A servo shuts the water of a pressure washing robot by turning a ball valve through 90°. I want the gear on the valve's stem. It must also let a person turn the valve by hand from outside the box.

The stem ends in a square, 6.95 mm across and 9.7 mm long, with an M4 thread in its end. The servo's pinion has 36 teeth, module 1, 20°, is 10 mm wide, and runs 45 mm from the stem's axis.

From the gear's outer face, the box's wall lies between 7 and 10 mm and has an 18 mm hole. A hand lever, 4.76 mm thick, starts at 13 mm. Its eye fits a 16 mm round with two flats, 12 mm across. One M4 screw with a 20 mm washer holds everything on the stem.

Torque reaches 11 N m from either side. The stem runs at up to 121 °C, in damp air. 200 a year.

The centre distance fixes the tooth count: 2 x 45 - 36 = 54 teeth of module 1, which raises the servo's torque by half. At 11 N m the teeth carry 11/0.027 = 407 N. Over a 10 mm face that is about 100 MPa at the root, which hard-drawn C360 brass stands. Brass also shrugs off damp and 121 °C, and cuts cleanly.

A hub on the same piece carries the hand lever, so the lever turns the stem even if the pinion's teeth have sheared. The hub is 16 mm in diameter, 1 mm clear of the wall's hole all round, and 17.5 mm long. Its last 4.5 mm has the two flats. That is slightly less than the lever's thickness, so the washer clamps the lever and not the hub.

A 7 mm square runs right through for the stem and the screw, and leaves 2.5 mm of brass under the flats. The blank is turned, the square broached, the flats milled square to it, and the teeth hobbed.

The model, in FreeCAD:

```python
"""Valve gear. Its outer face lies on z = 0; the hub runs down from there through the box's wall, and takes the hand lever on two flats.
GEAR_X and LEVER_X are places along the stem, counted from the valve's middle."""

import math
import FreeCAD as App
import Part
from FreeCAD import Vector

MODULE = 1
GEAR_TEETH = 54
GEAR_W = 10
BACKLASH = 0.08
SQUARE = 7
GEAR_X = -36
LEVER_X = -49
GEAR_HUB, GEAR_FLATS, GEAR_FLATS_L = 16, 12, 4.5


def spur_gear(teeth):
    """Involute teeth, 20 degrees, on a broached square."""
    pitch, angle = MODULE * teeth / 2, math.radians(20)
    base, root, tip = pitch * math.cos(angle), pitch - 1.25 * MODULE, pitch + MODULE

    def polar(radius, turn):
        return Vector(radius * math.cos(turn), radius * math.sin(turn), 0)

    def flank(radius, side, turn):
        roll = math.acos(min(base / radius, 1))
        half = (math.pi * MODULE / 2 - BACKLASH) / (2 * pitch) + math.tan(angle) - angle - math.tan(roll) + roll
        return polar(radius, turn + side * half)

    step = 2 * math.pi / teeth
    edges = []
    for i in range(teeth):
        turn = i * step
        edges += [
            Part.Arc(*[flank(r, -1, turn) for r in (root, pitch, tip)]).toShape(),
            Part.LineSegment(flank(tip, -1, turn), flank(tip, 1, turn)).toShape(),
            Part.Arc(*[flank(r, 1, turn) for r in (tip, pitch, root)]).toShape(),
            Part.Arc(flank(root, 1, turn), polar(root, turn + step / 2), flank(root, -1, turn + step)).toShape(),
        ]
    gear = Part.Face(Part.Wire(edges)).extrude(Vector(0, 0, GEAR_W))
    return gear.cut(Part.makeBox(SQUARE, SQUARE, GEAR_W, Vector(-SQUARE / 2, -SQUARE / 2, 0)))


GEAR_HUB_L = GEAR_X - LEVER_X + GEAR_FLATS_L

hub = Part.makeCylinder(GEAR_HUB / 2, GEAR_HUB_L, Vector(0, 0, -GEAR_HUB_L))
for y in (GEAR_FLATS / 2, -GEAR_FLATS / 2 - GEAR_HUB):
    hub = hub.cut(Part.makeBox(GEAR_HUB, GEAR_HUB, GEAR_FLATS_L, Vector(-GEAR_HUB / 2, y, -GEAR_HUB_L)))
hub = hub.cut(Part.makeBox(SQUARE, SQUARE, GEAR_HUB_L, Vector(-SQUARE / 2, -SQUARE / 2, -GEAR_HUB_L)))

result = spur_gear(GEAR_TEETH).fuse(hub).removeSplitter()
Part.show(result)
```
